Behind a drone's wing stands an upright, air-cooled engine cylinder, which needs a hood to lead air from the wing over its head and on to the pusher propeller. Take the point where cylinder axis and crank axis cross as datum: two lands with M3 threads lie 20 mm forward, 20 mm to each side and 133.5 mm up; the fins are 60 mm square and end 108 mm up; and a 16 mm spark plug cap runs aft to 52 mm, where it must stay within reach. The cowl's opening is 80 mm wide, begins 63 mm up and ends 100 mm aft, the wing's trailing edge is 93 mm forward and the propeller 130 mm aft. The engine shakes on rubber mounts, so the hood may not touch the cowl. Sixty a year are needed.

Heat and vibration rule out a thin plastic hood, and 60 a year don't pay for a press tool. A flat blank of 1.5 mm 5052, cut by laser and bent twice, gives an inverted U. The inner bend radius of 5.5 mm is 3.7 thicknesses, easy for this alloy.

The hood is 74 mm wide outside, which leaves 3 mm to the cowl on each side and 5.5 mm between its walls and the fins. The walls start 66 mm up and run from 86 mm forward to 97 mm aft, so they also stay 3 mm clear of the opening's lower and rear edges. Front and rear are open for the air.

The roof rests on the two lands and has 3.4 mm holes for their screws. It ends 28 mm behind the cylinder axis, while the walls run on: the last 24 mm of the plug cap lie open from above.

The part in FreeCAD (millimetres):

```python
"""Cooling duct. A hood on the cylinder head: air enters behind the wing and leaves toward the propeller.

x runs forward and z up, from the aircraft's own origin: cylinder axis and crank axis cross at (-408, 0, 346)."""

import FreeCAD as App
import Part
from FreeCAD import Vector

CLEAR = {2: 2.4, 3: 3.4, 4: 4.5, 5: 5.5, 6: 6.6}  # clearance holes by thread
POD = ((652, 8, 294, 310, 2), (640, 23, 279, 331, 2.1), (610, 44, 258, 365, 2.2), (550, 69, 241, 404, 2.3), (450, 95, 227, 438, 2.5), (300, 114, 222, 462, 2.8),
       (150, 120, 223, 472, 2.9), (0, 121, 224, 474, 3), (-150, 122, 224, 468, 3), (-287, 120, 225, 454, 3))
FIREWALL_X = POD[-1][0]
THRUST_Z = 346
DUCT_TOP, DUCT_R, DUCT_ROOF_X = 481, 7, (-330, -436)
DUCT = ((-322, 412), (-322, 470), *((x, DUCT_TOP - DUCT_R) for x in DUCT_ROOF_X), (-505, 471), (-505, 412))  # its side walls
DUCT_HALF = 37
DUCT_WALL = 1.5
DUCT_SCREWS = ((-80, -20), (-80, 20))
FIREWALL_T = 3
BUFFER_H = 15
ENGINE_PLATE_T = 3
FAR = 3000


def studs(places, d, z):
    """A pattern of bosses or holes, each from z[0] to z[1]."""
    return [Part.makeCylinder(d / 2, z[1] - z[0], Vector(x, y, z[0])) for x, y in places]


def hood(half, top, r):
    """A long bar along x, its two upper edges rounded by r."""
    bar = Part.makeBox(2 * FAR, 2 * half, top - THRUST_Z, Vector(-FAR, -half, THRUST_Z))
    edges = [e for e in bar.Edges
             if abs(e.CenterOfMass.z - top) < 0.01 and abs(abs(e.CenterOfMass.y) - half) < 0.01]
    return bar.makeFillet(r, edges)


def both(half, centre=0):
    return centre - half, centre + half


ENGINE_X = FIREWALL_X - FIREWALL_T - BUFFER_H - ENGINE_PLATE_T

side = [*DUCT[:3], *((x, DUCT_TOP) for x in DUCT_ROOF_X), *DUCT[3:]]
points = [Vector(x, -DUCT_HALF, z) for x, z in side]
duct = Part.Face(Part.makePolygon(points + points[:1])).extrude(Vector(0, 2 * DUCT_HALF, 0))
duct = duct.common(hood(DUCT_HALF, DUCT_TOP, DUCT_R))
duct = duct.cut(hood(DUCT_HALF - DUCT_WALL, DUCT_TOP - DUCT_WALL, DUCT_R - DUCT_WALL))
duct = duct.cut(studs([(ENGINE_X + x, y) for x, y in DUCT_SCREWS], CLEAR[3], both(5, DUCT_TOP)))

result = duct.removeSplitter()
Part.show(result)
```
